A light belt runs round the base of a serving robot. I need the piece that holds its LED strip; each robot has two, one for each half of the belt, so 400 a year.

Take x/y from the centre of the base, and heights down from the top plate's underside.

- Base outline: 540 × 358; end faces 260 wide, then facets 19° off the end faces.
- Opal diffuser: 5 thick, flush with that outline. The LEDs should shine outward from 2 to 3 mm behind it.
- Strip: 8 wide, 1.6 thick, 30 g, adhesive back, its middle 8.25 down. One strip serves both halves, with its lead inward near the rear centre.
- Covers begin 16.5 down.
- Keep clear of 7 mm posts at 0/±163, ±200/±163 and 222/±102, of 20 mm square legs at ±248/±74, and of cable ways at both ends, from x ±238 to ±259 and out to y ±31.

The top plate's underside is free for attachment.

The carrier weighs little and holds half of a 30 g strip, so position matters more than strength. I use 1.5 mm 5052, laser cut and folded.

Its outer face runs 9 mm inside the base outline. With the 1.6 mm strip on it, the LEDs sit 9 − 1.6 − 5 = 2.4 mm behind the diffuser. The rim is 11 mm high and backs the strip's full width.

Four upright bends follow half the outline. The shape is symmetrical front to rear, so the same piece turned by 180° makes the other half. Each ends 16 mm from the centreline; the 32 mm gap at the rear lets the lead inward.

Four tabs, 20 mm wide, rise from the rim and fold inward under the top plate, where they are bonded. They stand at x ±100 on the side and at y 47 on the ends, between the posts, legs and cable ways.

The model, in build123d:

```python
"""Belt carrier. Z points up from the floor; the top plate's underside lies at z = BELT_Z1."""

from math import radians, tan
from build123d import *

COVER_T = 1.5
HALF_L, HALF_W, NOSE_HALF, FACET = 270, 179, 130, 19
SLOPE = tan(radians(FACET))
CORNER_X = HALF_L - (HALF_W - NOSE_HALF) * SLOPE
BELT_Z1 = 349.5
CARRIER_INSET, CARRIER_H, CARRIER_END, CARRIER_TAB, CARRIER_TABS = 9, 15, 16, 20, (100, 47)  # tabs: x at the side, y at the ends


def level(z):
    return Plane.XY.offset(z)


def across(x):
    """The plane at x; its coordinates are y and z."""
    return Plane.YZ.offset(x)


def along(y):
    """The plane at y; its coordinates are x and z, and it faces -Y."""
    return Plane.XZ.offset(-y)


def outline(corners):
    """A polygon; a corner's third number is its radius."""
    with BuildSketch() as sketch:
        turning = sum(a[0] * b[1] - a[1] * b[0] for a, b in zip(corners, [*corners[1:], corners[0]]))
        Polygon(*[c[:2] for c in corners][::1 if turning > 0 else -1], align=None)
        for corner in corners:
            if len(corner) > 2:
                fillet(sketch.vertices().sort_by_distance((*corner[:2], 0))[0], corner[2])
    return sketch.sketch


def folded(points, t):
    """The section of a bent sheet that lies to the left of a line through the points."""
    line = [Vector(*p) for p in points]
    lefts = [Vector(a.Y - b.Y, b.X - a.X).normalized() for a, b in zip(line, line[1:])]
    near, far = [], []
    for point, before, after in zip(line, [lefts[0], *lefts], [*lefts, lefts[-1]]):
        other = point + (before + after) * (t / (1 + before.dot(after)))
        turn = before.cross(after).Z
        radii = [(), ()] if abs(turn) < 1e-6 else [(2 * t,), (t,)][::1 if turn > 0 else -1]
        near.append((point.X, point.Y, *radii[0]))
        far.append((other.X, other.Y, *radii[1]))
    return outline(near + far[::-1])


def base_corners(inset=0):
    """The plan of the base, anticlockwise from the rear."""
    nose = (HALF_L - inset, NOSE_HALF - inset * tan(radians(FACET / 2)))
    side = (CORNER_X - inset * tan(radians(45 - FACET / 2)), HALF_W - inset)
    right = [(-nose[0], -nose[1]), (-side[0], -side[1]), (side[0], -side[1]), (nose[0], -nose[1])]
    return right + [(x, -y) for x, y in right[::-1]]


# Half of a rim behind the diffuser, bonded under the top plate by its tabs; the LED strip sticks on it and shines outward
x, y, (tab_x, tab_y) = HALF_L - CARRIER_INSET, HALF_W - CARRIER_INSET, CARRIER_TABS
foot = BELT_Z1 - CARRIER_H
with BuildPart() as carrier:
    extrude(level(foot) * folded([(x, CARRIER_END), *base_corners(CARRIER_INSET)[4:], (-x, CARRIER_END)], COVER_T), CARRIER_H - 2 * COVER_T - 1)
    for plane, face in ((across(tab_x), y), (along(tab_y), x)):
        tab = extrude(plane * folded([(face, foot), (face, BELT_Z1), (face - CARRIER_TAB, BELT_Z1)], COVER_T), CARRIER_TAB / 2, both=True)
        mirror(tab, Plane.YZ)

result = carrier.part
```
